To check its balance, a drone of 19.2 kg is hung from two points on top, one at each side. Design the eye or hook for one point.

Each point is an M4 threaded insert, 6 mm deep, with its axis upright and its mouth just above the skin. A thin nut, 2.2 mm high, has to fit on the thread above it, so that the hook can be locked facing any way. The sling is a cord of up to 8 mm that must go on and off without threading its end. Each point carries half the weight, 94 N, straight up. It stays on the aircraft in flight and in dew, so it should be small and must not rust. We need 60 a year.

A cord that goes on sideways needs an open hook, and an M4 thread suggests 4 mm wire. I bend it from stainless 304, with the thread cut on its foot, so there is no weld and nothing to rust.

The curl has a radius of 9 mm to the wire's centre and turns 265°. That leaves an opening of about 9 mm for the 8 mm cord. A neck of 6 mm radius first leans the wire over by 60°, which brings the curl's centre to within 2 mm of the thread's axis, so the pull hardly bends the shank.

The curl sees 94 × 9 = 846 N mm. On 4 mm wire that is 135 MPa, and about 170 with the pull and the tight curve. Soft 304 yields at about 205, too close for a jerk on the sling, so the wire is bright drawn, to 450 MPa. The thread is 10 mm long: 6 for the insert, the rest for the nut.

CAD program (CadQuery, mm):

```python
"""Hook. Its origin is the thread's upper end, 4 mm above the insert's mouth; z is up."""

import math

import cadquery as cq

HOOK_WIRE, HOOK_R, HOOK_NECK_R, HOOK_NECK, HOOK_SHANK, HOOK_CURL, HOOK_THREAD = 4, 9, 6, 60, 14, 265, 10


def on_arc(centre, radius, degrees):
    a = math.radians(degrees)
    return centre[0] + radius * math.cos(a), centre[1] + radius * math.sin(a)


neck_centre = (HOOK_NECK_R, HOOK_SHANK - HOOK_THREAD)
# The neck and the curl bend opposite ways, so their centres lie in line with the point where they meet
curl_centre = on_arc(neck_centre, HOOK_NECK_R + HOOK_R, 180 - HOOK_NECK)

path = (
    cq.Workplane("XZ")
    .moveTo(0, -HOOK_THREAD)
    .lineTo(0, HOOK_SHANK - HOOK_THREAD)
    .threePointArc(
        on_arc(neck_centre, HOOK_NECK_R, 180 - HOOK_NECK / 2),
        on_arc(neck_centre, HOOK_NECK_R, 180 - HOOK_NECK),
    )
    .threePointArc(
        on_arc(curl_centre, HOOK_R, -HOOK_NECK + HOOK_CURL / 2),
        on_arc(curl_centre, HOOK_R, -HOOK_NECK + HOOK_CURL),
    )
    .wire()
)

# The aircraft hangs on both to check its balance: 170 MPa, so the wire is bright drawn to a yield of 450, which its grade's name can't say
hook = cq.Workplane("XY", origin=(0, 0, -HOOK_THREAD)).circle(HOOK_WIRE / 2).sweep(path)

result = hook
```
